- Cover and front sight of a folding compass, and half its map ruler.
- Datum: hinge axis, lid lying open, the table 14.5 below.
- Hinge: ears 24.6 apart, 33.2 over all and reaching 3.7 from the axis towards the lid, Ø2.5 pin, a spring washer (Ø3.2 × 6, 0.5 thick when pressed, 50 N) at each end. Swings 180°, holds at any angle, takes 30 N open.
- Ruler: continue the case's edge, which slopes from 5.5 below the axis, 26.8 off centre, to 1 above the table at 31.4, and ends in the axis's plane. 1:25,000, at least 1.25 km.
- Sight: a 0.3 wire on the centreline, between Ø1.5 eyelets 13.4 and 67.5 from the axis, with a clear view past it.
- Shut: covers a ring centred 33.5 from the axis, of radius 25.3 up to 3.7 above the axis and at most 24.5 from there to its top at 9.7, and rests on a folded arm 12.1 above the axis and 34.8 to 65.8 out from it. Outer face at most 14.5 above.
- Latch: a sprung wire loop, Ø2.2, 23.6 inside, crosses the sides 65.8 from the axis.
- 200,000 yearly.

Thin walls, a crisp scale and a hinge under constant spring load point to a zinc die casting, painted except in the pin hole and on the washer seats.

The knuckle is 23.6 mm wide, which leaves 0.5 at each end for the washers. Shallow cradles centre them for the pin. Friction is 2 × 50 × 0.2 × 2.3 ≈ 46 N·mm, about three times what I estimate for the lid's weight. The washers are greased, which may halve it, so this is to be tested.

A round dish with 1.15 mm walls covers the ring, and a square nose 22.6 wide runs out past the far eyelet. The slot is 7.5 × 39.7 mm. Beyond its ends the wire lies in grooved ribs, 2.4 mm above the outer face, which guard it; the one in the nose rests on the folded arm.

The ruler wing carries 15 marks at 4 mm, 1.5 km, and its end meets the case's to stop the lid flat. That stop is on one side only, so 30 N past flat is to be tested. A round nub on each side of the nose stands 0.4 mm in the loop's way, so the loop snaps over it.

The part in FreeCAD (millimetres):

```python
"""Lid, lying open. The origin is the middle of its dish, at the table; the hinge axis runs along x at y = 33.5, z = 14.5."""

import FreeCAD as App
import Part
from FreeCAD import Vector
from math import cos, radians, sin, sqrt, tan

WALL, DRAFT, BLEND = 1.1, 2, 0.5
DECK = 9
HINGE_Z = 14.5
HINGE_Y, REAR_Y = -33.5, 32.3
KNUCKLE_HOLE = 2.55
LID_WASHER = (3.2, 6)
WASHER_H = 0.5
RULER_X, CREASE_X, FOOT_W, EDGE_H, WING_L, SEAM = 31.4, 26.8, 0.8, 1, 61, 0.25
TICKS, LONG_TICK, TICK_PITCH = 15, 10, 4  # on each wing, counted from the hinge
TICK_W, TICK_DEPTH, TICK_L, LONG_TICK_L = 0.4, 0.3, 1.3, 2.3
PAD_X0, PAD_X1, PAD_Z = 25.7, 29.9, 6
LID_PADS = [(-25.5, -13.5), (-WING_L, -50)]
LIP_SLOPE = (DECK - EDGE_H) / (RULER_X - CREASE_X)
KEY_PLAY = 0.05
EAR_X0 = 12.3
KNUCKLE_R = 3.5
LID_Y = 2 * HINGE_Y
DISH_R, DISH_WALL, DISH_DRAFT = 26.4, 1.15, 9
NOSE_W, NOSE_Y, NOSE_CORNER, NICK_W, NICK_DEPTH = 22.6, -37.8, 1.3, 1, 0.6
SLOT_W, SLOT_Y0, SLOT_Y1 = 7.5, -25.7, 14
KNUCKLE_X, KNUCKLE_Z, RAMP_ANGLE, SLEEVE_R = EAR_X0 - WASHER_H, 6.5, 56, 1.9
CRADLE_T, CRADLE_Z = 0.25, 12.5
POCKET_PAD_W, POCKET_PAD_L, POCKET_PAD_H, POCKET_PAD_Y = 8, 2, 0.2, 28.3
HOLLOW_X, HOLLOW_Y, EAR_NOTCH_X, EAR_NOTCH_L = 8.5, 2.7, 17.2, 4.8
CORE_L, CORE_W, CORE_Y, CORE_Z = 21, 3.2, 0.8, 12
RIB_W, RIB_Z, GROOVE_W, ANCHOR_BOSS_D = 1.9, 2.4, 0.6, 4.6
ANCHOR_YS, ANCHOR_Z, ANCHOR_HEAD_D, ANCHOR_HEAD_H = (20.1, -34), 1.6, 2.6, 0.4
ANCHOR_D = 1.5
FLARE_D = 2.2
FLARE_H = 0.5
WIRE_D = 0.3
WIRE_Z = ANCHOR_Z + ANCHOR_HEAD_H + WIRE_D / 2
LOOP_D = 2.2
LOOP_X = 12.9
NUB_R, NUB_Z, NUB_BITE = 1.3, 3, 0.4
NUB_REACH = NUB_R + LOOP_D / 2
NUB_X, NUB_Y = LOOP_X - NUB_REACH + NUB_BITE, -REAR_Y - sqrt(NUB_REACH**2 - (NUB_REACH - NUB_BITE) ** 2)
X_AXIS, Z_AXIS = Vector(1, 0, 0), Vector(0, 0, 1)


def polygon(points):
    """A flat face with straight sides."""
    return Part.Face(Part.makePolygon(points + points[:1]))


def turned(*corners):
    """A solid of revolution about z from corners (radius, z)."""
    return polygon([Vector(0, -r, z) for r, z in corners]).revolve(Vector(0, 0, 0), Z_AXIS, 360)


def strip(points, y0, y1):
    """An (x, z) section that runs from y0 to y1."""
    return polygon([Vector(x, y0, z) for x, z in points]).extrude(Vector(0, y1 - y0, 0))


def block(width, length, y, z0, z1, draft=DRAFT):
    """A block about (0, y) that narrows from z0 to z1."""
    height = abs(z1 - z0)
    inset = height * tan(radians(draft))
    a, b = width / 2, length / 2
    wedge = Part.makeWedge(-a, 0, -b, inset - b, inset - a, a, height, b, b - inset, a - inset)
    return wedge.rotated(Vector(0, 0, 0), X_AXIS, 90 if z1 > z0 else -90).translated(Vector(0, y, z0))


def corners(width, length, r, y):
    """The centres of the round corners of a rectangle about (0, y), counterclockwise."""
    a, b = width / 2 - r, length / 2 - r
    return [(a, y + b), (-a, y + b), (-a, y - b), (a, y - b)]


def tapered(centres, r, z0, z1, draft=DRAFT):
    """A prism with equal round corners about its centres, of radius r at z0, that narrows towards z1."""
    turn = 360 / len(centres)
    r1 = r - abs(z1 - z0) * tan(radians(draft))
    faces, rim0, rim1 = [], [], []
    for n, (x, y) in enumerate(centres):
        next_x, next_y = centres[(n + 1) % len(centres)]
        step = Vector(next_x - x, next_y - y, 0)
        arc0 = Part.makeCircle(r, Vector(x, y, z0), Z_AXIS, n * turn, (n + 1) * turn)
        arc1 = Part.makeCircle(r1, Vector(x, y, z1), Z_AXIS, n * turn, (n + 1) * turn)
        slant = Part.makeLine(arc0.valueAt(arc0.FirstParameter), arc1.valueAt(arc1.FirstParameter))
        end0, end1 = arc0.valueAt(arc0.LastParameter), arc1.valueAt(arc1.LastParameter)
        faces.append(slant.revolve(Vector(x, y, 0), Z_AXIS, turn))
        faces.append(polygon([end0, end0 + step, end1 + step, end1]))
        rim0 += [arc0, Part.makeLine(end0, end0 + step)]
        rim1 += [arc1, Part.makeLine(end1, end1 + step)]
    skin = Part.Compound(faces + [Part.Face(Part.Wire(rim0)), Part.Face(Part.Wire(rim1))])
    skin.sewShape()
    return Part.Solid(skin.Shells[0])


def crown(angle):
    """The (y, z) point of the knuckle's crown at an angle."""
    return KNUCKLE_R * cos(radians(angle)), HINGE_Z + KNUCKLE_R * sin(radians(angle))


def foot(angle):
    """The y at which the crown's tangent from an angle meets the deck."""
    return (KNUCKLE_R + (HINGE_Z - DECK) * sin(radians(angle))) / cos(radians(angle))


def knuckle(x0, x1, ramp):
    """A hinge knuckle about y = 0 that stands on the deck; its -y side falls at the ramp's angle. Ends that seat a washer have no draft."""
    end = 90 + ramp
    a, b = Vector(x0, foot(DRAFT), DECK), Vector(x0, *crown(DRAFT))
    c, d = Vector(x0, *crown(end)), Vector(x0, foot(end), DECK)
    outline = Part.Wire(
        [
            Part.makeLine(a, b),
            Part.Arc(b, Vector(x0, *crown((DRAFT + end) / 2)), c).toShape(),
            Part.makeLine(c, d),
            Part.makeLine(d, a),
        ]
    )
    body = Part.Face(outline).extrude(Vector(x1 - x0, 0, 0))
    edges = [edge for edge in body.Edges if edge.BoundBox.XLength < BLEND and edge.CenterOfMass.z > DECK + 1]
    return body.makeFillet(BLEND, edges)


def lip_z(x):
    return DECK - (x - CREASE_X) * LIP_SLOPE


def tick(length):
    x, floor = RULER_X - length, RULER_X - TICK_DEPTH
    return strip([(x, DECK), (x, lip_z(x + TICK_DEPTH)), (floor, EDGE_H), (floor, 0), (RULER_X, 0), (RULER_X, DECK)], -TICK_W / 2, TICK_W / 2)


def wing(outline, way, pads):
    """A flat wing with its sloping half of the ruler, from the hinge (y = 0) along way."""
    under = RULER_X - FOOT_W - (DECK - WALL) / LIP_SLOPE
    body = polygon([Vector(x, y, DECK) for x, y in outline]).extrude(Vector(0, 0, -WALL))
    body = body.fuse(
        strip([(under, DECK), (under, DECK - WALL), (RULER_X - FOOT_W, 0), (RULER_X, 0), (RULER_X, EDGE_H), (CREASE_X, DECK)], 0, way * WING_L)
    )
    for y0, y1 in pads:  # lands for the numbers
        body = body.cut(strip([(PAD_X0, DECK), (PAD_X1, PAD_Z), (PAD_X1, DECK)], y0, y1))
        body = body.fuse(
            strip([(CREASE_X, DECK - WALL), (PAD_X1 + 0.1, lip_z(PAD_X1 + 0.1) - 0.2), (PAD_X1, PAD_Z), (PAD_X0, DECK)], y0, y1)
        )
    body = body.removeSplitter()
    for n in range(1, TICKS + 1):  # each 100 m
        body = body.cut(tick(TICK_L).translated(Vector(0, way * n * TICK_PITCH, 0)))
    # one long mark, 1 km from the hinge and 500 m from the last mark
    return body.cut(tick(LONG_TICK_L).translated(Vector(0, way * LONG_TICK * TICK_PITCH, 0)))


def dish(inset, floor):
    """The lid's round dish and square nose, inset from the outside."""
    top = DISH_R - inset
    corner = NOSE_CORNER - inset / 2
    outline = corners(NOSE_W - 2 * inset, -NOSE_Y - inset, corner, (NOSE_Y + inset) / 2)
    nose = tapered(outline, corner, DECK, floor)
    body = turned((0, floor), (top - (DECK - floor) * tan(radians(DISH_DRAFT)), floor), (top, DECK), (0, DECK))
    body = body.fuse(nose).removeSplitter()
    edges = [edge for edge in body.Edges if edge.BoundBox.ZMax < floor + 0.01]
    return body.makeFillet(0.4 if inset else 0.7, edges)


hinge = HINGE_Y - LID_Y
deck = [(0, -WING_L), (CREASE_X, -WING_L), (CREASE_X, -SEAM), (EAR_NOTCH_X, -SEAM), (EAR_NOTCH_X, -EAR_NOTCH_L), (0, -EAR_NOTCH_L)]

lid = knuckle(-KNUCKLE_X, KNUCKLE_X, RAMP_ANGLE).translated(Vector(0, hinge, 0))
back = hinge + foot(DRAFT)
lid = lid.fuse(block(2 * KNUCKLE_X, back, back / 2, DECK, KNUCKLE_Z))

# a cradle at each end centres the washer on the pin's hole
cradle_x = KNUCKLE_X + CRADLE_T
cradle = Part.makeBox(
    2 * cradle_x, LID_WASHER[1], CRADLE_Z - DECK, Vector(-cradle_x, hinge - LID_WASHER[1] / 2, DECK)
).cut(Part.makeCylinder(LID_WASHER[1] / 2 + KEY_PLAY, 2 * cradle_x, Vector(-cradle_x, hinge, HINGE_Z), X_AXIS))
lid = lid.fuse(cradle).fuse(dish(0, 0))
for side in (-1, 1):
    lid = lid.fuse(Part.makeSphere(NUB_R, Vector(side * NUB_X, NUB_Y, NUB_Z), X_AXIS))
lid = lid.fuse(wing(deck, -1, LID_PADS).translated(Vector(0, hinge, 0)))

# A pocket in the knuckle, and a sleeve across it round the pin
pocket_top, pocket_floor = HINGE_Z + KNUCKLE_R, KNUCKLE_Z + WALL
pocket_r = DISH_R - 0.3
pocket = block(2 * HOLLOW_X, DISH_R / 2, hinge + HOLLOW_Y - DISH_R / 4, pocket_top, pocket_floor).cut(
    turned(
        (0, pocket_floor),
        (pocket_r + (pocket_top - pocket_floor) * tan(radians(DRAFT)), pocket_floor),
        (pocket_r, pocket_top),
        (0, pocket_top),
    )
)
sleeve_x = -HOLLOW_X - 1
sleeve_start = Vector(sleeve_x, hinge - SLEEVE_R, HINGE_Z)
sleeve_end = Vector(sleeve_x, hinge + SLEEVE_R, HINGE_Z)
sleeve_arc = Part.Arc(sleeve_start, Vector(sleeve_x, hinge, HINGE_Z + SLEEVE_R), sleeve_end).toShape()
sleeve_sides = Part.makePolygon(
    [
        sleeve_end,
        Vector(sleeve_x, hinge + HOLLOW_Y, HINGE_Z),
        Vector(sleeve_x, hinge + HOLLOW_Y, KNUCKLE_Z),
        Vector(sleeve_x, hinge - SLEEVE_R - 0.3, KNUCKLE_Z),
        sleeve_start,
    ]
)
sleeve = Part.Face(Part.Wire([sleeve_arc] + sleeve_sides.Edges)).extrude(Vector(2 * (HOLLOW_X + 1), 0, 0))
lid = lid.cut(pocket).fuse(sleeve)

# low pad on the pocket's floor
lid = lid.fuse(block(POCKET_PAD_W, POCKET_PAD_L, POCKET_PAD_Y, pocket_floor, pocket_floor + POCKET_PAD_H, 10))

# cored from below
lid = lid.cut(tapered(corners(CORE_L, CORE_W, 0.6, hinge + CORE_Y), 0.6, KNUCKLE_Z, CORE_Z, DRAFT + 1))
lid = lid.cut(dish(DISH_WALL, WALL))

# nick on the sight line
lid = lid.cut(
    Part.makeBox(NICK_W, 4 * DISH_WALL, NICK_DEPTH, Vector(-NICK_W / 2, NOSE_Y - 2 * DISH_WALL, DECK - NICK_DEPTH))
)

# Anchor bosses and grooved ribs, which guard the wire; the one in the nose rests on the folded arm
rib_y, rib_l = sum(ANCHOR_YS) / 2, ANCHOR_YS[0] - ANCHOR_YS[1]
ribs = block(RIB_W, rib_l, rib_y, WALL, RIB_Z)
boss_top_r = ANCHOR_BOSS_D / 2 - (RIB_Z - WALL) * tan(radians(DRAFT))
for y in ANCHOR_YS:
    boss = Part.makeCone(ANCHOR_BOSS_D / 2, boss_top_r, RIB_Z - WALL, Vector(0, y, WALL))
    # the cone's seam goes inside the rib
    ribs = ribs.fuse(boss.rotated(Vector(0, y, 0), Z_AXIS, -90 if y > rib_y else 90))
lid = lid.fuse(ribs)
groove_z = WIRE_Z - WIRE_D / 2
lid = lid.cut(Part.makeBox(GROOVE_W, rib_l, RIB_Z - groove_z, Vector(-GROOVE_W / 2, rib_y - rib_l / 2, groove_z)))
anchor = turned(
    (0, 0),
    (FLARE_D / 2, 0),
    (ANCHOR_D / 2 + 0.05, FLARE_H),
    (ANCHOR_D / 2 + 0.05, ANCHOR_Z),
    (ANCHOR_HEAD_D / 2 + 0.1, ANCHOR_Z),
    (ANCHOR_HEAD_D / 2 + 0.2, RIB_Z),
    (0, RIB_Z),
)
for y in ANCHOR_YS:
    lid = lid.cut(anchor.translated(Vector(0, y, 0)))
lid = lid.cut(
    tapered([(0, SLOT_Y1 - SLOT_W / 2), (0, SLOT_Y0 + SLOT_W / 2)], SLOT_W / 2, 0, RIB_Z, -DRAFT)
)
lid = lid.cut(Part.makeCylinder(KNUCKLE_HOLE / 2, 2 * KNUCKLE_X, Vector(-KNUCKLE_X, hinge, HINGE_Z), X_AXIS))

result = lid.removeSplitter()
Part.show(result)
```
